This is the front door of a control cabinet. Heights are from the floor, widths from the opening's centreline. The opening is 524 mm wide, from 135 to 1,722 high. Three hinges on the right, at 169, 928.5 and 1,688, have screws 250 out and 12 above and below. A quarter-turn lock, 22 mm with 20 mm flats, sits 232 to the left at 942. A foam seal's face lies 17 mm behind the door's face.

The door carries six 4U panels from 230 up at 178 pitch (screws ±232.5, ±51), a 1U panel at 1,302.75 (±232.5, ±16), and a 483 × 370 control panel at 1,510 (±228, ±172). Behind the latter, a 268 × 204 screen body at 1,545 and switches 40 high at ±150, 1,372 must pass through. It needs an M6 earth stud at 520, 200 to the right. 12 a year.

A flat sheet this tall would bend and never press evenly on its seal, so the door is a shallow tray: 1.5 mm DC01, laser-cut, with all four edges folded back. It measures 520 × 1,583 mm, which leaves 2 mm all round in the opening.

The folds are 18 mm deep. The seal starts 17 mm behind the face, so the door's edge sinks 1 mm into the foam when locked. They stop 3 mm short of each corner, which lets the brake fold all four sides. Left open, each corner would have a gap of about 2 mm in the sealing edge, where dust gets past the foam. So after folding, and before painting, all four corners are welded shut over the full 18 mm and ground flush. The gap is wider than the sheet is thick, so the weld needs filler rod, with a copper bar held behind it.

Behind the control panel I cut one window of 430 × 330 mm instead of separate holes. It runs from 1,345 to 1,675 high, so the screen and the switches both pass, and its sides stay 13 mm from the centres of the panel's screws.

All panels and hinges use 4.2 mm tapping screws in 3.2 mm holes, so none of them needs a nut behind. The lock's hole has two flats, which keep the lock from turning with its key. A 6 mm hole takes the earth stud.

CAD program (CadQuery, mm):

```python
"""Cabinet door."""

import cadquery as cq

SHEET = 1.5  # thickness; also the inside bend radius
SHEET_PILOT = 3.2
FOOT_HEIGHT = 92
CABINET_BOTTOM = FOOT_HEIGHT
CABINET_TOP = 1765
CABINET_BAND = 43
OPENING = 524
DOOR_GAP = 2
DOOR_DEPTH = 18
DOOR_WIDTH = OPENING - 2 * DOOR_GAP
DOOR_Z = (CABINET_BOTTOM + CABINET_BAND + DOOR_GAP, CABINET_TOP - CABINET_BAND - DOOR_GAP)
HINGE_X = (OPENING - DOOR_GAP) / 2
HINGE_HOLE = 11
HINGE_SCREWS = (-12, 12)
DOOR_HINGE_Z = (DOOR_Z[0] + 32, sum(DOOR_Z) / 2, DOOR_Z[1] - 32)
BUTTON_HOLE = 22.5
LOCK_X, LOCK_FLATS, LOCK_FLANGE = 232, 20.2, 28  # the double-D cut-out of a quarter-turn lock
RACK_UNIT = 44.5
RACK_SCREW_X = 232.5
RACK_SCREW_Y = {1: 16, 4: 51}  # by height in units
PANEL_Z = [230 + k * 4 * RACK_UNIT for k in range(6)]
LOCK_Z = PANEL_Z[4]
BEZEL_HEIGHT = 370
BEZEL_Z = 1510
NARROW_PANEL_Z = BEZEL_Z - (BEZEL_HEIGHT + RACK_UNIT) / 2
BEZEL_SCREWS = [(x, y) for x in (-228, 228) for y in (-172, 172)]
DOOR_WINDOW = (430, 330)
DOOR_EARTH_AT = (200, 520)
RACK_SCREWS = {units: [(s * RACK_SCREW_X, e * y) for s in (-1, 1) for e in (-1, 1)] for units, y in RACK_SCREW_Y.items()}


def holes(part, points, d):
    return part.copyWorkplane(cq.Workplane("XY")).pushPoints(points).circle(d / 2).cutBlind(SHEET)


def channel(plane, width, length, height):
    """A sheet with two opposite edges folded up, centred along its length."""
    side = width / 2
    bend = side - 2 * SHEET
    return (
        cq.Workplane(plane)
        .workplane(offset=-length / 2)
        .moveTo(-side, height)
        .lineTo(-side, 2 * SHEET)
        .tangentArcPoint((-bend, 0), relative=False)
        .lineTo(bend, 0)
        .tangentArcPoint((side, 2 * SHEET), relative=False)
        .lineTo(side, height)
        .lineTo(side - SHEET, height)
        .lineTo(side - SHEET, 2 * SHEET)
        .tangentArcPoint((bend, SHEET), relative=False)
        .lineTo(-bend, SHEET)
        .tangentArcPoint((-side + SHEET, 2 * SHEET), relative=False)
        .lineTo(-side + SHEET, height)
        .close()
        .extrude(length)
    )


def tray(width, depth, height):
    """A sheet on z = 0 with flanges folded up to the given height; the corners stay open for the brake."""
    return channel("XZ", width, depth - 4 * SHEET, height).union(channel("YZ", depth, width - 4 * SHEET, height))


def corner_welds(width, depth, height):
    """Quarter-rounds of weld that close a tray's open corners, ground flush with its folds and bevelled at the face."""
    outer = 2 * SHEET  # the folds' outside radius
    weld = (
        cq.Workplane("XZ")
        .polyline([(0, SHEET / 2), (SHEET, SHEET / 2), (outer, outer), (outer, height), (SHEET, height), (SHEET, outer), (0, outer)])
        .close()
        .revolve(90, (0, 0, 0), (0, 1, 0))
    )
    corners = [(1, 1), (-1, 1), (-1, -1), (1, -1)]
    return [
        weld.rotate((0, 0, 0), (0, 0, 1), 90 * k).translate((x * (width / 2 - outer), y * (depth / 2 - outer), 0))
        for k, (x, y) in enumerate(corners)
    ]


def hinge_holes(side, heights):
    return [(side, z + step) for z in heights for step in HINGE_SCREWS]


def door(span, hand, hinges, lock, panels):
    """A tray whose face lies on z = 0; its X is the cabinet's, and its Y points down from the middle."""
    middle = sum(span) / 2
    part = tray(DOOR_WIDTH, span[1] - span[0], DOOR_DEPTH)
    for weld in corner_welds(DOOR_WIDTH, span[1] - span[0], DOOR_DEPTH):  # after folding, before painting
        part = part.union(weld)
    part = holes(part, [(x, middle - z) for x, z in hinge_holes(hand * (HINGE_X - HINGE_HOLE), hinges)], SHEET_PILOT)
    part = holes(part, [(x, middle - z + y) for z in panels for x, y in RACK_SCREWS[4]], SHEET_PILOT)
    lock_hole = (
        cq.Workplane("XY")
        .circle(BUTTON_HOLE / 2)
        .extrude(SHEET)
        .intersect(cq.Workplane("XY").rect(LOCK_FLATS, LOCK_FLANGE).extrude(SHEET))
        .translate((-hand * LOCK_X, middle - lock, 0))
    )
    part = part.cut(lock_hole)
    return holes(part, [(hand * DOOR_EARTH_AT[0], middle - DOOR_EARTH_AT[1])], 6)


def make_cabinet_door():
    middle = sum(DOOR_Z) / 2 - BEZEL_Z
    part = door(DOOR_Z, 1, DOOR_HINGE_Z, LOCK_Z, PANEL_Z)
    part = holes(part, [(x, sum(DOOR_Z) / 2 - NARROW_PANEL_Z + y) for x, y in RACK_SCREWS[1]], SHEET_PILOT)
    window = cq.Workplane("XY").rect(*DOOR_WINDOW).extrude(SHEET).edges("|Z").fillet(10)
    part = part.cut(window.translate((0, middle, 0)))
    return holes(part, [(x, middle + y) for x, y in BEZEL_SCREWS], SHEET_PILOT)


result = make_cabinet_door()
```
